This arm carries one end of a track idler's axle and pushes it forward from a sprung cross bar. Each robot has two, so 40 a year.

Datum: axle centre, with distances to the rear and up.

- Axle: 20 mm diameter. A seal collar beside it has a tongue 6 wide that points forward, reaches 14 from the centre and must not turn.
- Cross bar: 94 to 119 behind, from 4 below to 36 above. The arm joins its end, 37.6 from the wheel's mid-plane.
- Sideways, the idler's hub ends 36.5 from that plane and the frame's guides begin at 44.
- A road roller of 94 diameter sits 171 behind and 43 below. The assembly is drawn back 25 to change a track and must pass over it.

A hard blow puts 12.5 kN rearward on this arm. It lives in mud and water.

The space between hub and guides is 7.5 mm wide, so the arm is a flat 6 mm plate: 1.1 clear inside and 0.4 outside. It is laser-cut, then welded to the bar and painted.

The arm is 40 high at the bar and 36 at the eye. At the bar the blow acts 16 mm below the section's middle. That gives 12,500 / 240 = 52 MPa of compression and 200 Nm / 1,600 mm³ = 125 MPa of bending, 177 in all. S355 leaves a factor of two.

The lower edge stays level for the first 25 mm from the rear before it drops to the axle. Drawn back, its rear corner passes the roller by 0.4 mm.

The eye is 20.2 in diameter. A slot 6.3 wide runs from it through the front end and holds the collar's tongue. The axle presses on the rear of the eye, so the open front carries none of the blow.

The part in build123d (millimetres):

```python
"""Yoke arm. y runs forward from the middle of the track and z up from the ground, so the axle's centre is at y = 450, z = 130; x = 0 is the middle of the plate."""

from build123d import *

track_pitch = 72
track_links = 34
sprocket_teeth, axle_z = 9, 130
wheel_y = (track_links - sprocket_teeth) * track_pitch / 4  # idler at +, sprocket at -
idler_bearing = (20, 47, 14)
collar_tongue = (6, 3)
idler_slack = 25
yoke_t = 6
yoke_span = (331, 356)
yoke_heights = (126, 166)
yoke_eye = 18


def outline(points, plane=Plane.XY):
    """A polygon; a third number rounds that corner."""
    with BuildSketch(plane) as sketch:
        Polygon(*[p[:2] for p in points], align=None)
        for x, y, r in (p for p in points if len(p) == 3):
            fillet(sketch.vertices().sort_by_distance((x, y, 0))[0], r)
    return sketch.sketch


def along(x, s=1):
    """The upright plane at x, with y and z as its axes; s = -1 faces left, upside down."""
    return Plane((s * x, 0, 0), (0, 1, 0), (s, 0, 0))


flats = 2 * yoke_eye

low, high = yoke_heights
with BuildSketch(along(0) * Pos(wheel_y, axle_z)) as eye:
    Circle(idler_bearing[0] / 2 + 0.1)
    Rectangle(2 * yoke_eye, flats, mode=Mode.INTERSECT)
    Rectangle(yoke_eye + 1, collar_tongue[0] + 0.3, align=(Align.MIN, Align.CENTER))  # for the collar's tongue
with BuildPart() as part:
    side = [(yoke_span[0], low), (yoke_span[0] + idler_slack, low), (wheel_y - 30, axle_z - yoke_eye), (wheel_y + yoke_eye, axle_z - yoke_eye, 12),
            (wheel_y + yoke_eye, axle_z + yoke_eye, 12), (yoke_span[1], high), (yoke_span[0], high)]
    extrude(outline(side, along(0)), yoke_t / 2, both=True)
    extrude(eye.sketch, yoke_t, both=True, mode=Mode.SUBTRACT)

result = part.part
```
